Inside each shoulder of a toy robot, one piece joins the arm to a ball and lets a child lift the arm sideways. One design should serve left and right.

Seen from the front, measured from the pivot:
- Pivot: a Ø4.6 plastic post.
- Slot in the ball: 3.3 mm wide. Its two end faces run parallel to lines at 18° below level and 22° above, each 4.02 mm outside its line. They are the stops of the 40° lift.
- Arm: two Ø3.9 spigots, at 17.1 mm out and 5.6 down, and at 18.5 out and 16 down. Arm faces 3 mm apart clamp the piece there.
- A soft O-ring presses on one face round the pivot and holds the pose.
- Load: 0.34 N·m, either lifting the arm or swinging it fore and aft.
- 200,000 pieces a year.

A flat plate does it: 3 mm thick, as the arm's faces ask, which leaves 0.15 mm a side in the slot. The first leg is 8 mm wide and points 18° down, so its edges meet the slot's ends at 0 and 40°. A second leg, 7.4 mm wide, runs down to the lower spigot. With two spigots the arm can't turn on the link.

Acetal slides on the ball's plastic with little wear and is tough in twist. Lifting past a stop bends the plate in its own plane. Even if the full 0.34 N·m acted at the pivot hole, the section there would see 340/25 = 14 MPa. Swinging fore and aft twists the 8 x 3 section at about 17 MPa.

The pivot hole is Ø4.76 for free turning, and the others are Ø4.0 for a close fit. Both faces are alike, so the same moulding, turned over, fits the other arm.

CAD program (FreeCAD, mm):

```python
"""Arm link."""

import math
import FreeCAD as App
import Part
from FreeCAD import Vector

SPIGOT_D = 3.9
ARM_LINK_T = 3
ARM_LINK_W = 8
ARM_LINK_WAY = -18
PIVOT_D = 4.6
ARM_SCREWS = ((17.1, -5.6), (18.5, -16))


def make_slot(start, end, width):
    """A slot between two centres in (x, z), as thick as the link."""
    a = Vector(start[0], -ARM_LINK_T / 2, start[1])
    b = Vector(end[0], -ARM_LINK_T / 2, end[1])
    along = (b - a).normalize() * (width / 2)
    side = Vector(-along.z, 0, along.x)
    outline = Part.Wire([
        Part.LineSegment(a + side, b + side).toShape(),
        Part.Arc(b + side, b + along, b - side).toShape(),
        Part.LineSegment(b - side, a - side).toShape(),
        Part.Arc(a - side, a - along, a + side).toShape(),
    ])
    return Part.Face(outline).extrude(Vector(0, ARM_LINK_T, 0))


def make_hole(x, z, radius):
    return Part.makeCylinder(radius, ARM_LINK_T + 2, Vector(x, -ARM_LINK_T / 2 - 1, z), Vector(0, 1, 0))


def make_arm_link():
    """The arm hangs on it; its edge shows in the gap beside the shoulder."""
    (ax, az), (bx, bz) = ARM_SCREWS
    length = math.hypot(ax, az)
    way = math.radians(ARM_LINK_WAY)
    upper = make_slot((0, 0), (length * math.cos(way), length * math.sin(way)), ARM_LINK_W)
    lower = make_slot((ax, az), (bx, bz), ARM_LINK_W - 0.6)
    link = upper.fuse(lower).removeSplitter()
    holes = [make_hole(0, 0, PIVOT_D / 2 + 0.08)]
    holes += [make_hole(x, z, SPIGOT_D / 2 + 0.05) for x, z in ARM_SCREWS]
    return link.cut(holes)


result = make_arm_link()
Part.show(result)
```
